This body joins the air cylinder to the two swinging jaws of a lathe loader's gripper, among chips and coolant; 300 are needed a year. Measured from the joint face and the rod's axis, it closes a 40 mm bore behind the face, held by three M5 screws and a 4 mm dowel on a 54 mm circle, and carries two 12 mm pivot journals 33 mm ahead and 21.5 mm to either side, each with a 22 mm collar, a head of 33.4 x 6 mm and an M8 x 1 end. The jaws are 16 mm wide over their bushes and swing 15.3° open and 4.3° shut, a 16 mm rod with a 24 mm fork moves 7.5 mm between them, closing air comes through an R1/8 fitting, and a hard stop puts about 1.9 kN on each pivot. The body also holds the rod's 18 x 10 mm bush, 16 x 2.5 mm seal ring and 22 x 3 mm snap-in wiper, a chip cover on four M3 screws 13.5 mm and 35 mm off the axis, and an M10 x 1 grease nipple, through whose hole the fork's 8 mm drive pin goes in. It has holes for a bracket's two M6 screws and an M8 x 1 switch.

The pivots load thin seats, so I take aluminium 7075-T6, turned for the flange and spigot, then milled and hard anodised. The block is 38 x 88 x 54 mm. Its pocket is 16.2 mm wide, which leaves the jaws 0.2 mm of side play and two cheeks of 10.9 mm. Corners of 5.2 mm radius let a 10 mm cutter reach the floor.

In the far cheek the journal seats in a bore 2.2 mm deep, about 1.6 mm of it past the chamfers. Even the whole shock would give only 1900 / (12 × 1.6) = 99 MPa there. The head's recess is 6.2 mm deep, 0.2 mm more than the head, so a tightened pin can't draw the cheeks together.

A 39.95 mm spigot with a ring groove centres and seals the cylinder. Closing air passes a 1.2 mm throttle on its way to the spigot. A drain behind each jaw lets coolant out.

The model, in build123d:

```python
"""Housing."""

import math
from collections import namedtuple
from build123d import *

DRILL_POINT = 140
EDGE = 0.5                      # chamfer of turned edges and lead-ins
BREAK = 0.3                     # chamfer of small pieces
LEAD_L, LEAD_R = 1.5, 0.5       # lead-in that a seal passes
Tapped = namedtuple("Tapped", "d pitch drill thread deep mouth")   # thread: its length; deep: to the drill's tip
Reamed = namedtuple("Reamed", "d drill length deep mouth")
PORT_D, PORT_PITCH, PORT_DRILL = 9.73, 0.907, 8.6   # Rp1/8 to ISO 7-1, which takes R1/8 fittings
PORT_THREAD = 10                            # the standard's 7.4 of full thread, and the tap's lead
PORT_DEEP = 13.5
THROTTLE_D = 1.2                            # a fixed throttle behind each port spares the bumpers and jaws, however the valve is set
FLATS = 59
BOLT_CIRCLE = 54
SCREW_ANGLES = (30, 150, 270)               # from +X toward +Z
BORE = 40
DOWEL_D = 4
DOWEL_ANGLE = 210
DOWEL_PRESS = Reamed(DOWEL_D - 0.02, 3.8, 7, 9, 4.8)                    # in the housing
FLANGE_D, FLANGE_T = 80, 15
RIM_RELIEF_W, RIM_RELIEF_D = 1, 79          # where the flange's rim meets the block
BLOCK_W, BLOCK_H, BLOCK_L = 38, 88, 54
FRONT = FLANGE_T + BLOCK_L
PIVOT_Y, PIVOT_Z, HEAD_RECESS_D = 33, 21.5, 34
PIVOT_D, HEAD_T = 12, 6
HEAD_RECESS_DEEP = HEAD_T + 0.2             # the head stays clear, so the pin can't draw the cheeks together
SPIGOT_D, SPIGOT_L = BORE - 0.05, 7
SPIGOT_GROOVE_D, SPIGOT_GROOVE_W, SPIGOT_GROOVE_Y = 36.8, 2.7, -3.3
ROD_BUSH_D = 18
ROD_BUSH_SEAT = 10.5
GLAND_D = 16.3
ROD_GROOVE_D, ROD_GROOVE_W, ROD_GROOVE_Y = 20.3, 3.4, 7                 # more than a stroke behind the wiper's lip
WIPER_D = 22
WIPER_W = 3
WIPER_Y, WIPER_MOUTH_D = 10.8, 20           # rear wall of its groove, and the rim that keeps it in
FORK_BORE_D = 25
POCKET_W, POCKET_H, POCKET_R, POCKET_FLOOR = 16.2, 79, 5.2, 19.5
THRUST_BORE_D = 22                          # H7 in the near cheek, for the pivot pin's collar
PIVOT_SEAT_X = -10.3                        # floor of the plain bore in the far cheek, on which the journal seats
PIVOT_THREAD = 8
RIM_Y = FLANGE_T / 2                        # port and side holes
SIDE_HOLE_Z = 21
AIR_D, AIR_Z = 3, 15
AIR_MOUTH = 7.5                             # countersunk, so that the bumper can't shut it
RADIAL_AIR_DEEP, THROTTLE_DEEP = FLANGE_D / 2 - AIR_Z + 2, SPIGOT_L + RIM_Y
AXIAL_AIR_DEEP = THROTTLE_DEEP - 3.5        # the throttle joins it to the radial drilling
SWITCH_Y = 50
FLANGE_HOLE = Tapped(5, 0.8, 4.2, 12.5, 17, 5.4)
SIDE_HOLE = Tapped(6, 1, 5, 15, 19, 7)      # for a bracket on the flange's flat, thread and depth
FRONT_PORT = Tapped(PORT_D, PORT_PITCH, PORT_DRILL, PORT_THREAD, PORT_DEEP, 10.4)
SWITCH_HOLE = Tapped(8, 1, 7, 10, 14, 8.8)  # open
GREASE_HOLE = Tapped(10, 1, 9, 10, 14, 10.6)                            # in the far cheek; the drive pin goes in through it
DRAIN_D, DRAIN_Y, DRAIN_Z, DRAIN_DEEP = GREASE_HOLE.drill, 23.5, 34.5, 19    # through the far cheek, behind each jaw's back
WEEP_Y, WEEP_DEEP = 17, 9                   # drains the floor of the fork's bore
ROD_SIZE = 16
COVER_SCREWS = [(x, z) for x in (13.5, -13.5) for z in (35, -35)]
COVER_HOLE = Tapped(3, 0.5, 2.5, 8, 10.5, 3.4)
HANGING = (Align.CENTER, Align.CENTER, Align.MAX)


def on_circle(angles):
    """X and Z of holes on the bolt circle."""
    return [(BOLT_CIRCLE / 2 * math.cos(math.radians(a)), BOLT_CIRCLE / 2 * math.sin(math.radians(a))) for a in angles]


def facing(normal, *points):
    """Places for holes in a face that looks along normal."""
    return Locations(*[Plane(origin=p, z_dir=normal).location for p in points])


def outline(points, plane=Plane.XY):
    """A sketch of straight lines."""
    with BuildSketch(plane) as sketch:
        with BuildLine():
            Polyline(*points, close=True)
        make_face()
    return sketch.sketch


def groove(root_d, top_d, width, at):
    """Section of a ring groove about Y."""
    return outline([(root_d / 2, at - width / 2), (top_d / 2, at - width / 2), (top_d / 2, at + width / 2), (root_d / 2, at + width / 2)])


def point_length(d):
    return d / 2 / math.tan(math.radians(DRILL_POINT / 2))


def drilled(d, deep):
    """A drilled hole, down Z to the drill's tip."""
    with BuildPart() as hole:
        revolve(outline([(0, 0), (d / 2, 0), (d / 2, point_length(d) - deep), (0, -deep)], Plane.XZ), Axis.Z)
    return hole.part


def tapped(size):
    """A countersunk, drilled and tapped hole, down Z."""
    with BuildPart() as hole:
        add(drilled(size.drill, size.deep))
        Cylinder(size.d / 2, size.thread, align=HANGING)
        Cone(0, size.mouth / 2, size.mouth / 2, align=HANGING)
    return hole.part


def reamed(size):
    """A countersunk, drilled and reamed hole, down Z."""
    with BuildPart() as hole:
        add(drilled(size.drill, size.deep))
        add(seat(size.d, size.length, (size.mouth - size.d) / 2))
    return hole.part


def seat(d, deep, lead=BREAK):
    """A flat-bottomed seat with a lead-in, down Z."""
    with BuildPart() as hole:
        revolve(outline([(0, 0), (d / 2 + lead, 0), (d / 2, -lead), (d / 2, -deep), (0, -deep)], Plane.XZ), Axis.Z)
    return hole.part


def housing_outside():
    """Radius and Y from the spigot to the block."""
    s, f = SPIGOT_D / 2, FLANGE_D / 2
    return [(s - LEAD_R, -SPIGOT_L), (s, LEAD_L - SPIGOT_L), (s, 0), (f - EDGE, 0), (f, EDGE), (f, FLANGE_T)]


def housing_inside():
    """Radius and Y from the spigot through the gland."""
    b, g, shoulder = ROD_BUSH_D / 2, GLAND_D / 2, ROD_BUSH_SEAT - SPIGOT_L
    return [(b + EDGE, -SPIGOT_L), (b, EDGE - SPIGOT_L), (b, shoulder), (g, shoulder), (g, FLANGE_T)]


sides = (1, -1)
with BuildPart() as housing:
    # Flange with its spigot and gland
    revolve(outline([*housing_outside(), *housing_inside()[::-1]]), Axis.Y)
    revolve(groove(SPIGOT_GROOVE_D, BORE, SPIGOT_GROOVE_W, SPIGOT_GROOVE_Y), Axis.Y, mode=Mode.SUBTRACT)
    revolve(groove(RIM_RELIEF_D, BLOCK_H, RIM_RELIEF_W, FLANGE_T - RIM_RELIEF_W / 2), Axis.Y, mode=Mode.SUBTRACT)
    revolve(groove(ROD_SIZE, ROD_GROOVE_D, ROD_GROOVE_W, ROD_GROOVE_Y), Axis.Y, mode=Mode.SUBTRACT)
    revolve(groove(ROD_SIZE, WIPER_D, WIPER_W, WIPER_Y + WIPER_W / 2), Axis.Y, mode=Mode.SUBTRACT)
    revolve(groove(ROD_SIZE, WIPER_MOUTH_D, WIPER_W, FLANGE_T), Axis.Y, mode=Mode.SUBTRACT)
    Box(FLATS, 2 * FRONT, 2 * BLOCK_H, mode=Mode.INTERSECT)
    # Block with the pocket for jaws and fork
    with BuildSketch(Plane.XZ.offset(-FRONT)):
        Rectangle(BLOCK_W, BLOCK_H)
    extrude(amount=BLOCK_L)
    chamfer(housing.faces().sort_by(Axis.Y)[-1].edges(), EDGE)
    with BuildSketch(Plane.XZ.offset(-FRONT)):
        RectangleRounded(POCKET_W, POCKET_H, POCKET_R)
    extrude(amount=FRONT - POCKET_FLOOR, mode=Mode.SUBTRACT)
    with BuildSketch(Plane.XZ.offset(-FRONT)):
        Circle(FORK_BORE_D / 2)
    extrude(amount=BLOCK_L, mode=Mode.SUBTRACT)
    chamfer(housing.faces().sort_by(Axis.Y)[-1].inner_wires()[0].edges(), EDGE)
    # Pivot bores: head recess, collar's seat in the near cheek, journal's seat and thread in the far one
    with facing((1, 0, 0), *[(BLOCK_W / 2, PIVOT_Y, s * PIVOT_Z) for s in sides]):
        Cylinder(HEAD_RECESS_D / 2, HEAD_RECESS_DEEP, align=HANGING, mode=Mode.SUBTRACT)
        Cylinder(PIVOT_THREAD / 2, BLOCK_W, align=HANGING, mode=Mode.SUBTRACT)
    with facing((1, 0, 0), *[(BLOCK_W / 2 - HEAD_RECESS_DEEP, PIVOT_Y, s * PIVOT_Z) for s in sides]):
        add(seat(THRUST_BORE_D, HEAD_T), mode=Mode.SUBTRACT)
    with facing((1, 0, 0), *[(-POCKET_W / 2, PIVOT_Y, s * PIVOT_Z) for s in sides]):
        add(seat(PIVOT_D, -POCKET_W / 2 - PIVOT_SEAT_X), mode=Mode.SUBTRACT)
    # Screws and dowel for the cylinder, screws for the chip cover, and the holes for a bracket and a switch
    with facing((0, -1, 0), *[(x, 0, z) for x, z in on_circle(SCREW_ANGLES)]):
        add(tapped(FLANGE_HOLE), mode=Mode.SUBTRACT)
    with facing((0, -1, 0), *[(x, 0, z) for x, z in on_circle([DOWEL_ANGLE])]):
        add(reamed(DOWEL_PRESS), mode=Mode.SUBTRACT)
    with facing((0, 1, 0), *[(x, FRONT, z) for x, z in COVER_SCREWS]):
        add(tapped(COVER_HOLE), mode=Mode.SUBTRACT)
    with facing((1, 0, 0), *[(FLATS / 2, RIM_Y, s * SIDE_HOLE_Z) for s in sides]):
        add(tapped(SIDE_HOLE), mode=Mode.SUBTRACT)
    with facing((0, 0, 1), (0, SWITCH_Y, BLOCK_H / 2)):
        add(tapped(SWITCH_HOLE), mode=Mode.SUBTRACT)
    # Far cheek: grease nipple and drains
    with facing((-1, 0, 0), (-BLOCK_W / 2, PIVOT_Y, 0)):
        add(tapped(GREASE_HOLE), mode=Mode.SUBTRACT)
    with facing((-1, 0, 0), *[(-BLOCK_W / 2, DRAIN_Y, s * DRAIN_Z) for s in sides]):
        add(drilled(DRAIN_D, DRAIN_DEEP), mode=Mode.SUBTRACT)
    with facing((-1, 0, 0), (-BLOCK_W / 2, WEEP_Y, 0)):
        add(drilled(AIR_D, WEEP_DEEP), mode=Mode.SUBTRACT)
    # Closing air: port, radial drilling, throttle, and axial drilling to the rod side
    with facing((0, 0, 1), (0, RIM_Y, FLANGE_D / 2)):
        add(tapped(FRONT_PORT), mode=Mode.SUBTRACT)
        add(drilled(AIR_D, RADIAL_AIR_DEEP), mode=Mode.SUBTRACT)
    with facing((0, -1, 0), (0, -SPIGOT_L, AIR_Z)):
        add(drilled(AIR_D, AXIAL_AIR_DEEP), mode=Mode.SUBTRACT)
        add(drilled(THROTTLE_D, THROTTLE_DEEP), mode=Mode.SUBTRACT)
        Cone(0, AIR_MOUTH / 2, AIR_MOUTH / 2, align=HANGING, mode=Mode.SUBTRACT)

result = housing.part
```
